- Softens the end of each quarter turn in a small pneumatic wrist; 6,000 a year.
- Sits between the flat end of a sliding steel rack and a steel striker, all on one axis.
- Rack end: socket 5 mm across and 4 mm deep in its centre.
- Striker: head 9 mm across, with a stem 3 mm across and 5.5 mm long that points into the pad. The pad must hold the striker, and the rack must hold the pad.
- Surrounding bore: 12 mm. Length free between rack and striker head: 5 mm at most.
- Each landing brings 34 mJ while 175 N of thrust keeps pushing; the peak should stay below 550 N. A rare overload reaches 1,200 N.
- Grease, 5 to 50 °C, about six landings a minute.

The pad must store the landing energy in under 5 mm and hold two steel parts together. TPU of 95 Shore A is tough enough for repeated blows, and moulding makes cushion and spigot in one piece. A disc cut from sheet would need glue.

The cushion is 9 mm across and 4 mm thick. I estimate its rate at 800 N/mm, to be tested. It then gives about 0.6 mm and peaks near 470 N. That is 15% of its thickness, and the 12 mm bore leaves 1.5 mm all round for it to bulge.

The spigot is 5.2 mm for the 5 mm socket, and the through hole 2.8 mm for the 3 mm stem: 0.2 mm of grip at each. At 3.5 mm long, the spigot stops short of the socket's floor, so the cushion's face carries the load. A chamfer starts it in the socket.

CAD program (CadQuery, mm):

```python
"""Buffer pad."""

import cadquery as cq

BUFFER_D = 9  # the pad has room to bulge in the stop bore
BUFFER_EDGE = 0.3
BUFFER_GRIP = 0.2  # on the diameter: the pad's spigot in its socket, and the striker's stem in the pad
PAD_T = 4
SPIGOT_L = 3.5
SOCKET_D = 5
STEM_D = 3

# Seat on z = 0; the spigot holds it in the stop rack
result = (
    cq.Workplane("XY")
    .circle(BUFFER_D / 2)
    .extrude(PAD_T)
    .faces("<Z")
    .workplane()
    .circle((SOCKET_D + BUFFER_GRIP) / 2)
    .extrude(SPIGOT_L)
    .faces("<Z")
    .edges()
    .chamfer(BUFFER_EDGE)
    .faces("<Z")
    .workplane()
    .hole(STEM_D - BUFFER_GRIP)
)
```
